Under each motor of a 1.66 kg quadcopter sits a shoe that protects the frame from gravel and sideways knocks. Datum: the motor axis, with x pointing outward, and z = 0 at the underside of the 8 mm thick frame. Four M3 screws come up at (±6.7, ±6.7) mm. They first pass aluminium spacers 4.5 mm across and 2.5 mm long, which the shoe must hold, then a 2 mm plate with 3.7 mm corners round the screws and sides hollowed to a 6 mm radius between them.

The frame ends in two lobes of 2.7 mm radius at (18.4, ±18.4). From each lobe one straight edge runs in to a notch at (10.5, 0), and another back to a hollow of 3 mm radius about (-1.2, ±11.6); bosses of 4.1 mm radius round the two inner screws follow. Toward -x two bars leave it, 9.5 and 7.5 mm wide, at 18 and 21 degrees to either side of the axis; at half the corners they change sides. On flat ground the screws' heads, 1.65 mm high, touch first; on gravel, stones between them can put the whole weight on one shoe, down to -10 °C. 4,000 a year are needed.

I mould it in TPU, which takes knocks and stays tough in frost; 4,000 a year pay for the tool. The shape is symmetrical about x, so one mould serves all four corners although the bars change sides.

The floor is 2.5 mm thick, exactly the spacers' length, so the screws clamp on metal and the soft floor cannot creep loose. The spacer holes are 4.25 mm and grip by 0.25 mm. A 2 mm deep recess takes the plate, so spacers and plate go in first and the shoe is fitted as one unit.

A 1.3 mm wall follows the frame's outline with 0.1 mm of play, wraps both lobes and ends 1 mm above the frame, with a lead-in at the top. It stops at x = -14 to let the bars out. Walls have 0.6 degrees of draft. The wall's two ends lean back 4 degrees, because the mould halves close on each other there and would wear if they slid.

The model, in CadQuery:

```python
"""Foot: the shoe under a motor. Here z = 0 is the shoe's underside; the frame's underside, from which the text above counts z, lies at z = 4.5.
Arm and strut are the frame's two bars."""

import math
import cadquery as cq

CORNERS = [(1, -1), (-1, -1), (-1, 1), (1, 1)]  # the signs of x and y at the four screws
ARM_T = 8
JOINT_T = 2
SPACER_D, SPACER_L = 4.5, 2.5  # carries a screw's clamp through the soft floor
FOOT_FLOOR = SPACER_L
MOTOR_PCD = 19  # four M3 on a 19 mm circle, the standard face of 28 mm motors
BOLT = MOTOR_PCD / 2 * math.sqrt(0.5)
LOBE, LOBE_R, PAD_BOSS_R, PAD_NOTCH = 18.4, 2.7, 4.1, 10.5
FOOT_WALL, FOOT_PLAY, FOOT_RIM, FOOT_LEAD_IN, FOOT_COLLAR = 1.3, 0.1, 1, 0.4, (-12.3, 8.7, 1.2)
FOOT_SILL, FOOT_MOUTH = FOOT_FLOOR + JOINT_T, -14  # where arm and strut leave the foot
FINE_DRAFT = 0.6
SHUT_OFF = 4
SHUT_OFF_SLOPE = math.tan(math.radians(SHUT_OFF))
SOFT_PRESS = 0.25


def belt(z, nodes, grow=0.0):
    """The outline, at height z, of a belt that runs anticlockwise round circles (x, y, r). r < 0 is a hollow and r = 0 a sharp corner.
    A bare number is a hollow of that radius (a bulge, if negative) that touches both its neighbours. grow widens the whole outline."""
    circles = []
    for k, node in enumerate(nodes):
        if not isinstance(node, tuple):
            (ax, ay, ar), (bx, by, br) = nodes[k - 1], nodes[(k + 1) % len(nodes)]
            a, b, span = abs(node + ar), abs(node + br), math.hypot(bx - ax, by - ay)
            way = math.atan2(by - ay, bx - ax) - math.copysign(math.acos((a * a + span * span - b * b) / (2 * a * span)), node)
            node = (ax + a * math.cos(way), ay + a * math.sin(way), -node)
        circles.append((cq.Vector(node[0], node[1], 0), node[2] + grow if node[2] else 0))
    ways = [
        math.atan2((d - c).y, (d - c).x) - math.asin(max(-1, min(1, (s - r) / (d - c).Length * (1 + 1e-12))))
        for (c, r), (d, s) in zip(circles, circles[1:] + circles[:1])
    ]

    def on(c, r, way):
        return c + cq.Vector(math.sin(way), -math.cos(way), 0) * r

    start = on(*circles[0], ways[-1])
    outline = cq.Workplane("XY", origin=(0, 0, z)).moveTo(start.x, start.y)
    for k, (c, r) in enumerate(circles):
        end = on(c, r, ways[k])
        there = on(*circles[(k + 1) % len(circles)], ways[k])
        touching = (there - end).Length <= 1e-3
        if touching:
            end = there
        if r:
            sweep = math.copysign((math.copysign(1, r) * (ways[k] - ways[k - 1])) % math.tau, r)
            middle = on(c, r, ways[k - 1] + sweep / 2)
            outline = outline.threePointArc((middle.x, middle.y), (end.x, end.y))
        if not touching:
            outline = outline.lineTo(there.x, there.y)
    return outline.close()


def flipped(nodes, sx=1, sy=1):
    """The nodes mirrored, still anticlockwise."""
    out = [(n[0] * sx, n[1] * sy, n[2]) if isinstance(n, tuple) else n for n in nodes]
    return out[::sx * sy]


def four(x, y):
    return [(sx * x, sy * y) for sx, sy in CORNERS]


PAD_SIDE = [(LOBE, LOBE, LOBE_R), (-1.2, 11.6, -3), (-BOLT, BOLT, PAD_BOSS_R)]
JOINT_OUTLINE = [n for x, y in [(1, -1), (1, 1), (-1, 1), (-1, -1)] for n in ((x * BOLT, y * BOLT, 3.7), 6)]
FOOT_H = FOOT_SILL + ARM_T + FOOT_RIM


def pad_outline(collar):
    """Round the whole pad, and on along arm and strut as far as the collar."""
    side = [*PAD_SIDE, collar]
    return [*flipped(side, 1, -1), (PAD_NOTCH + 3.5, 0, -3), *side]


def foot_mouth():
    """Seen from the side: the wall's two ends lean back from the sill"""
    height, out = FOOT_H - FOOT_SILL + 1, FOOT_MOUTH - 20
    return cq.Workplane("XZ").polyline([
        (out, FOOT_SILL),
        (FOOT_MOUTH, FOOT_SILL),
        (FOOT_MOUTH + height * SHUT_OFF_SLOPE, FOOT_SILL + height),
        (out, FOOT_SILL + height),
    ]).close()


opening = pad_outline((-20, *FOOT_COLLAR[1:]))  # open where arm and strut leave
lead_in = math.degrees(math.atan((FOOT_LEAD_IN + FOOT_PLAY) / FOOT_RIM))

foot = (
    belt(0, pad_outline(FOOT_COLLAR), FOOT_PLAY + FOOT_WALL)
    .extrude(FOOT_H, taper=-FINE_DRAFT)
    .faces("<Z").edges().chamfer(0.4)
    .cut(belt(FOOT_SILL, opening, FOOT_PLAY).extrude(FOOT_H, taper=-FINE_DRAFT))
    .cut(belt(FOOT_H - FOOT_RIM, opening, FOOT_PLAY).extrude(FOOT_RIM + 0.1, taper=-lead_in))
    .cut(foot_mouth().extrude(LOBE, both=True))
    .cut(belt(FOOT_FLOOR, JOINT_OUTLINE, FOOT_PLAY).extrude(JOINT_T))
    .cut(cq.Workplane("XY").pushPoints(four(BOLT, BOLT)).circle((SPACER_D - SOFT_PRESS) / 2).extrude(FOOT_H))
)

result = foot
```
